- Rear half of the outer skin round a serving robot's base.
- Datum: robot's middle on the floor; x rearward, z up.
- Meets the front shell at x = 0, where the skin is 444 mm wide. Bumper below: top at z = 69, outline to x = 248.
- Pillar covers come down to z = 254 between x = 0 and 126.
- Deck top at z = 217, with M4 screws from above at (196, ±110). They also hold the feet of a well liner, whose undersides lie 2.4 mm above the deck there; the liner's edge reaches up to z = 298.5, under the shell's rim. The shell slides on from behind, with deck, bumper, pillar covers and liner already in place.
- Inside each side: a tyre, out to y = ±187, and an upright deck post, 12 mm across flats, at (50, ±198).
- Battery, 146 x 90 mm, passes through at z = 149. Its flush door, 191 x 109 mm, has M4 screws at y = ±87 into nuts in a bracket at x = 232.
- At y = -120: 19 mm push buttons at z = 188 and 158, a 12 mm charging socket at z = 128.
- The electronics inside need air. Chairs and feet knock the shell.
- 2,000 a year.

Since the shell slides on along x, I let everything in it lie along x: the recesses, the holes and the tabs. It then leaves a plain two-part mould rearward, with 0.6 degrees of draft and no slides. It is white ABS, 3 mm thick, with an upper rim turned in to 6 mm for stiffness.

Two forked tabs lie on the deck. Their slots are open in front, so they slide in under the liner's feet, and the M4 screws then clamp both. The skin is curved, so the buttons and socket get a recess with a flat floor for their nuts. The door lies in a recess of its own, with 3 mm of wall between it and the bracket. The opening behind it is 152 x 96 mm and leaves 3 mm round the battery. Four slots, 90 x 3 mm, let air through on the side away from the buttons.

The sides need more than their wall against knocks. In front of the corner each is a 3 mm plate, 115 mm long, free at its top, bottom and front edges and otherwise backed only by the deck's edge: without a rib, about 75 N on its lower front corner bends it in by 32 mm, onto the tyre. So each side has a rib inside at z = 90, in to y = ±206, where the deck post stops it after 1 to 2 mm, whichever way its hexagon is turned. The same push then moves that corner by about 5 + 2 + 6 = 13 mm: until the rib meets the post, as the ribbed wall bends round the post, and in the plain wall below and ahead of the rib. The rib lies along x too, from x = 25, just behind the sensor leads that come down beside the tyre, back into the corner, where it runs out in the wall at x = 157. So it traps nothing of the core, and the mould still needs no slides. With 0.25 degrees of draft on each face it is 1.6 mm thick in front and 2.8 mm at its rear end, which may show as a faint sink line on the white.

The model, in build123d:

```python
"""Rear shell."""

import functools
import math
from build123d import *

BASE_PLAN = (243, 222, 132, 1800, 1000)
WALL = 3  # the shell's wall
THIN = 2.5  # the walls round the recesses
LIP, EDGE_R = 6, 2  # the white edge that turns in, and its blend
GAP = 0.5  # seams
DRAFT = 0.6
FAR = 300  # beyond the skin on every side
SEAM_Z, RIM_Z = 254, 304
SEAM_REAR = 126
SEAM_R = 18
BAND_TOP = 69
SKIRT_Z = BAND_TOP + GAP  # the shells slide on above the band; their lower edges rise from the middle by the draft
PANEL_X, PANEL_Y, PANEL_Z, PANEL_W, PANEL_H, PANEL_PITCH = 226, -120, 158, 32, 92, 30  # rear switch panel
DOOR_X, DOOR_Z, DOOR_W, DOOR_H, DOOR_SCREW_Y, BAY_W, BAY_H = 235, 149, 192, 110, 87, 152, 96  # battery door, and the opening behind it
VENT_Y, VENTS, VENT_PITCH, VENT_L, VENT_W = 120, 4, 9, 90, 3
TAB_X, TAB_Y, TAB_T, TAB_W, TONGUE_X, TONGUE_Y = 196, 110, 2.4, 20, 205, 150  # on the deck
STAY_Y, STAY_T = 60, 1.8  # ribs of the front shell only
SIDE_RIB_X, SIDE_RIB_Y, SIDE_RIB_Z, SIDE_RIB_T = 25, 206, 90, 1.6  # its front end, inner edge, height and thickness in front; the deck post stops it
DECK_Z, DECK_T = 212, 5
CASTOR_H = 100
SHELF_FRONT = -224
SHELF_T = 5
DECK_TOP = DECK_Z + DECK_T


def slope(degrees):
    return math.tan(math.radians(degrees))


def corner_centre(plan):
    """The centre of the corner arc that is tangent to the side arc and the end arc."""
    a, b, r, side_r, end_r = plan
    side, end = Vector(0, b - side_r), Vector(a - end_r, 0)
    way, apart = (end - side).normalized(), (end - side).length
    along = ((side_r - r) ** 2 - (end_r - r) ** 2 + apart ** 2) / (2 * apart)
    return side + way * along + Vector(way.Y, -way.X) * math.sqrt((side_r - r) ** 2 - along ** 2)


def plan_face(plan, inset=0):
    """A plan of eight tangent arcs, drawn in by inset."""
    centre = corner_centre(plan)
    a, b, r, side_r, end_r = (size - inset for size in plan)
    p = centre + (centre - Vector(0, b - side_r)).normalized() * r
    q = centre + (centre - Vector(a - end_r, 0)).normalized() * r
    points = [(q.X, -q.Y), (q.X, q.Y), (p.X, p.Y), (-p.X, p.Y), (-q.X, q.Y), (-q.X, -q.Y), (-p.X, -p.Y), (p.X, -p.Y)]
    with BuildSketch() as face:
        with BuildLine():
            for start, end, radius in zip(points, points[1:] + points[:1], (end_r, r, side_r, r) * 2):
                RadiusArc(start, end, -radius)
        make_face()
    return face.sketch


def outline(corners, inset=0):
    """A polygon of (p, q, radius) corners, drawn in by inset."""
    points = [Vector(p, q) for p, q, _ in corners]
    turn = math.copysign(1, sum(a.cross(b).Z for a, b in zip(points, points[1:] + points[:1])))
    moved, radii = [], []
    for k, (_, _, radius) in enumerate(corners):
        ways = [(b - a).normalized() for a, b in ((points[k - 1], points[k]), (points[k], points[(k + 1) % len(points)]))]
        first, second = (Vector(-way.Y, way.X) * turn for way in ways)
        moved.append(points[k] + (first + second) * inset / (1 + first.dot(second)))
        radii.append(radius and radius - math.copysign(1, ways[0].cross(ways[1]).Z * turn) * inset)
    with BuildSketch() as face:
        Polygon(*(moved if turn > 0 else moved[::-1]), align=None)
        for point, radius in zip(moved, radii):
            if radius:
                fillet(face.vertices().sort_by_distance(point)[0], radius)
    return face.sketch


def rectangle(width, height, radius, at=(0, 0)):
    return [(at[0] + p * width / 2, at[1] + q * height / 2, radius) for p, q in ((-1, -1), (1, -1), (1, 1), (-1, 1))]


def mirrored(half):
    """The corners of an outline that is symmetric about p = 0."""
    return half + [(-p, q, radius) for p, q, radius in half[::-1]]


def drafted(shape, start, end, draft=0, inset=0, plane=Plane.XY):
    """A plan or a list of corners, drawn from start to end along the plane's normal and narrowing by the draft on the way."""
    face = plan_face if isinstance(shape, tuple) else outline
    with BuildPart() as body:
        if draft:
            ends = (start, inset), (end, inset + abs(end - start) * slope(draft))
            loft([plane.offset(at) * face(shape, by) for at, by in ends], ruled=True)
        else:
            extrude(plane.offset(start) * face(shape, inset), end - start, dir=plane.z_dir)
    return body.part


@functools.cache
def base_skin(inset=0):
    """The base's wall, drawn in by inset."""
    # Its sides run out along their tangents to the middle seam, so that both shells have draft there
    side_r, turn = BASE_PLAN[3] - inset, math.radians(DRAFT)
    centre = BASE_PLAN[1] - BASE_PLAN[3]
    x, y, apex = side_r * math.sin(turn), centre + side_r * math.cos(turn), centre + side_r / math.cos(turn)
    with BuildSketch() as plan:
        add(plan_face(BASE_PLAN, inset))
        Rectangle(2 * x, 2 * FAR, mode=Mode.SUBTRACT)
        Polygon((x, -y), (x, y), (0, apex), (-x, y), (-x, -y), (0, -apex), align=None)
    with BuildPart() as skin:
        extrude(Pos(0, 0, -FAR / 3) * plan.sketch, 2 * FAR + FAR / 3)
    return skin.part


def moulding(form, room):
    """A moulded piece is its outer form less the room that the core leaves."""
    with BuildPart() as piece:
        add(form)
        add(room, mode=Mode.SUBTRACT)
    return piece.part


REAR_VIEW = mirrored([(FAR, SKIRT_Z, 0), (FAR, RIM_Z + 1, 0)])
PANEL = rectangle(PANEL_W, PANEL_H, 10, (PANEL_Y, PANEL_Z))
DOOR, DOOR_SCREWS = rectangle(DOOR_W, DOOR_H, 10, (0, DOOR_Z)), [(side * DOOR_SCREW_Y, DOOR_Z) for side in (-1, 1)]


def seam_z(x):
    return SEAM_Z + abs(x) * slope(DRAFT)  # the seam under the pillar covers rises from the middle by the shells' draft


def shell_fittings(way, side):
    """Inside a base shell: a forked tab and a tongue that lie on the deck. The front shell (way -1) also has a stay, and this one a rib along its side."""
    with BuildPart() as fittings:
        for x, y in ((TAB_X, TAB_Y), (TONGUE_X, TONGUE_Y)):
            for at, grow in ((x - 7, -0.06), (x + 53, 0.5)):
                with BuildSketch(Plane.YZ.offset(way * at)), Locations((side * y, DECK_TOP)):
                    Rectangle(TAB_W + 3 * grow, TAB_T + grow, align=(Align.CENTER, Align.MIN))
            loft()
        with BuildSketch(Plane.XY.offset(DECK_TOP)):
            Polygon(*[(way * p, side * TAB_Y + q) for p, q in ((TAB_X + 1, -2.3), (TAB_X + 1, 2.3), (TAB_X - 8, 2.9), (TAB_X - 8, -2.9))][::-way], align=None)
            with Locations((way * (TAB_X + 1), side * TAB_Y)):
                Circle(2.3)
        extrude(amount=2 * TAB_T, both=True, mode=Mode.SUBTRACT)
        if way < 0:
            add(drafted(rectangle(STAY_T - 0.3, 20, 0, (side * STAY_Y, CASTOR_H + SHELF_T / 2)), SHELF_FRONT - GAP, -FAR, -GAP, plane=Plane.YZ))
        else:  # the rib thickens rearward, until it runs out in the corner's wall
            add(drafted(rectangle(40, SIDE_RIB_T, 0, (side * (SIDE_RIB_Y + 20), SIDE_RIB_Z)), SIDE_RIB_X, FAR, -0.25, plane=Plane.YZ))
        add(base_skin(WALL / 2), mode=Mode.INTERSECT)
    return fittings.part


def shell_room(way, view, seam):
    """Inside a base shell (way: -1 in front, 1 behind): the wall, the lip at its rim, the fittings, and all beyond its seams."""
    with BuildPart() as room:
        add(base_skin(WALL))
        add(drafted([(p, q - FAR / 2 * (q == SKIRT_Z), r) for p, q, r in view], 0, way * FAR, DRAFT, WALL, Plane.YZ), mode=Mode.INTERSECT)
        add(base_skin(LIP))
        for side in (-1, 1):
            add(shell_fittings(way, side), mode=Mode.SUBTRACT)
        add(drafted([(way * GAP / 2, -FAR / 3, 0), (way * GAP / 2, SEAM_Z, 0), (seam, seam_z(seam), SEAM_R), (seam, 2 * FAR, 0),
                     (-way * FAR, 2 * FAR, 0), (-way * FAR, -FAR / 3, 0)], -FAR, FAR, plane=Plane.XZ))
    return room.part


def shell_form(way, view):
    with BuildPart() as form:
        add(base_skin())
        add(drafted(view, 0, way * FAR, DRAFT, plane=Plane.YZ), mode=Mode.INTERSECT)
        rim = [edge for edge in form.edges() if edge.bounding_box().min.Z > RIM_Z - 5 and abs(edge.center().X) > 1]
        fillet(rim, EDGE_R)
    return form.part


@functools.cache
def rear_shell_bodies():
    with BuildPart() as form:
        add(shell_form(1, REAR_VIEW))
        add(drafted(PANEL, PANEL_X, FAR, -2, plane=Plane.YZ), mode=Mode.SUBTRACT)
        add(drafted(DOOR, DOOR_X, FAR, -1, plane=Plane.YZ), mode=Mode.SUBTRACT)
        with BuildSketch(Plane.YZ.offset(PANEL_X - 10)):
            for z, d in ((PANEL_PITCH, 19.2), (-PANEL_PITCH, 12.2), (0, 19.2)):  # power, charge socket, wheel release
                with Locations((PANEL_Y, PANEL_Z + z)):
                    Circle(d / 2)
            with Locations((0, DOOR_Z)):
                RectangleRounded(BAY_W, BAY_H, 3)
            with Locations(*DOOR_SCREWS):
                Circle(2.5)
            with Locations((VENT_Y, PANEL_Z)), GridLocations(VENT_PITCH, 0, VENTS, 1):
                SlotOverall(VENT_L, VENT_W, rotation=90)
        extrude(amount=30, mode=Mode.SUBTRACT)
    with BuildPart() as room:
        add(shell_room(1, REAR_VIEW, SEAM_REAR))
        add(drafted(PANEL, PANEL_X - WALL, FAR, -2, -THIN, Plane.YZ), mode=Mode.SUBTRACT)
        add(drafted(DOOR, DOOR_X - WALL, FAR, -1, -THIN, Plane.YZ), mode=Mode.SUBTRACT)
    return form.part, room.part


result = moulding(*rear_shell_bodies())
```
